Two of these tie the feet of an underwater vehicle's side plates together; that makes 60 a year. The plates' inner faces are 250 mm apart. Through each plate come two M5 screws, 18 mm apart fore and aft and reaching 11 mm in, with a 4 mm dowel midway between them.

Measured from the bar's middle:
- on top, 100 mm to port, one M5 screw holds a cable saddle of 30 x 12 mm
- on the centre line, an M4 screw from astern holds a sheet-metal post; only the rear bar uses it

A thruster's jet, 78 mm across, blows down past the front bar, its axis 14 mm aft of the bar's middle. Block as little of it as you can. Somebody will lift the whole 15 kg vehicle by one bar. Fresh and sea water.

The ends want width for their screws, and the middle wants none because of the jet. So the bar is milled from 10 mm 6061 plate to a waisted outline: 30 mm wide at the ends and 8 mm in the middle, with 20 mm radii between. The waist covers about 8 x 73 / 4,780 = 12% of the jet. A straight 30 mm bar would cover over 40%.

Lifted in the middle, the bar sees 150 N x 250 / 4 = 9,400 N mm. The M4 hole through the waist leaves a section modulus of 125 mm³, so the stress is 75 MPa, well below the yield of 6061-T6. That is for a pull straight through the 10 mm thickness. Held by the rear bar, the vehicle swings and pulls askew, and fore and aft the modulus is only 6 x 8² / 6 = 64 mm³. At the worst angle the stress is 9,400 x √(1/125² + 1/64²) = 165 MPa, still below the yield of 240 MPa.

The end threads are 13 mm deep, with 2.5 mm of metal above and below. The dowel holes are 5 mm deep. Both bars have all holes, so one part serves front and rear. Anodising protects it, and sealing paste on the stainless screws keeps the water out of the threads.

The model, in FreeCAD:

```python
"""Cross bar."""

import math

import FreeCAD as App
import Part
from FreeCAD import Vector

PITCH = {2: 0.4, 2.5: 0.45, 3: 0.5, 4: 0.7, 5: 0.8, 6: 1.0, 10: 1.5}  # ISO metric coarse


def core(m):
    """Tap drill."""
    return round(m - PITCH[m], 2)


def core_depth(m, depth):
    """Depth of the tap drill for a blind thread."""
    return round(depth + 2 * PITCH[m], 1)


def level(points, z):
    return [(Vector(x, y, z), Z) for x, y in points]


X = Vector(1, 0, 0)
Y = Vector(0, 1, 0)
Z = Vector(0, 0, 1)
SIDES = (1, -1)  # port, starboard
WIDTH = 280
PLATE = 15
SPAN = WIDTH - 2 * PLATE
PIN = 4
PIN_LENGTH = 10
PAIR = 18
BAR_WIDTH, BAR_THICK, BAR_TAP = 30, 10, 13
BAR_WAIST, BAR_WAIST_X, BAR_FLARE_X = 8, 40, 62  # narrow where the heave thruster's jet passes
BAR_OUTLINE = [(s * x, s * t * y, *corner) for s in SIDES for t in SIDES
               for x, y, *corner in [(BAR_WAIST_X, -BAR_WAIST / 2, 20), (BAR_FLARE_X, -BAR_WIDTH / 2, 20), (SPAN / 2, -BAR_WIDTH / 2)][::t]]
CLIP_SCREW_X = 100
BAR_TAPS = [(CLIP_SCREW_X, 0)]
# Each place is a point on the surface and the direction out of the material
BAR_POST_TAP = (Vector(0, BAR_WAIST / 2, 0), Y)  # takes the foot of the stern post
BAR_PINS = [(Vector(s * SPAN / 2, 0, 0), X * s) for s in SIDES]
BAR_ENDS = [(Vector(s * SPAN / 2, t * PAIR / 2, 0), X * s) for s in SIDES for t in SIDES]


def outline(points):
    """A closed face through (x, y), or (x, y, corner radius)."""
    corners = [Vector(p[0], p[1], 0) for p in points]
    bends = []  # the start, middle and end of each corner
    for i, p in enumerate(points):
        corner = corners[i]
        radius = p[2] if len(p) == 3 else 0
        back = (corners[i - 1] - corner).normalize()
        ahead = (corners[(i + 1) % len(corners)] - corner).normalize()
        half = back.getAngle(ahead) / 2
        inward = (back + ahead).normalize()
        bends.append((corner + back * (radius / math.tan(half)),
                      corner + inward * (radius / math.sin(half) - radius),
                      corner + ahead * (radius / math.tan(half))))
    edges = []
    for i, (start, middle, end) in enumerate(bends):
        edges.append(Part.LineSegment(bends[i - 1][2], start).toShape())
        if len(points[i]) == 3:
            edges.append(Part.Arc(start, middle, end).toShape())
    return Part.Face(Part.Wire(edges))


def drill(shape, places, d, depth):
    for origin, way in places:
        shape = shape.cut(Part.makeCylinder(d / 2, depth, origin, way * -1))
    return shape


def tap(shape, places, m, depth):
    """A blind thread and the end of its tap drill."""
    shape = drill(shape, places, m, depth)
    return drill(shape, places, core(m), core_depth(m, depth))


profile = outline(BAR_OUTLINE)
profile.translate(Vector(0, 0, -BAR_THICK / 2))
bar = profile.extrude(Vector(0, 0, BAR_THICK))
bar = tap(bar, BAR_ENDS, 5, BAR_TAP)
bar = drill(bar, BAR_PINS, PIN, PIN_LENGTH / 2)
bar = drill(bar, level(BAR_TAPS, BAR_THICK / 2), 5, BAR_THICK)
bar = drill(bar, [BAR_POST_TAP], 4, BAR_WAIST)

result = bar
Part.show(result)
```
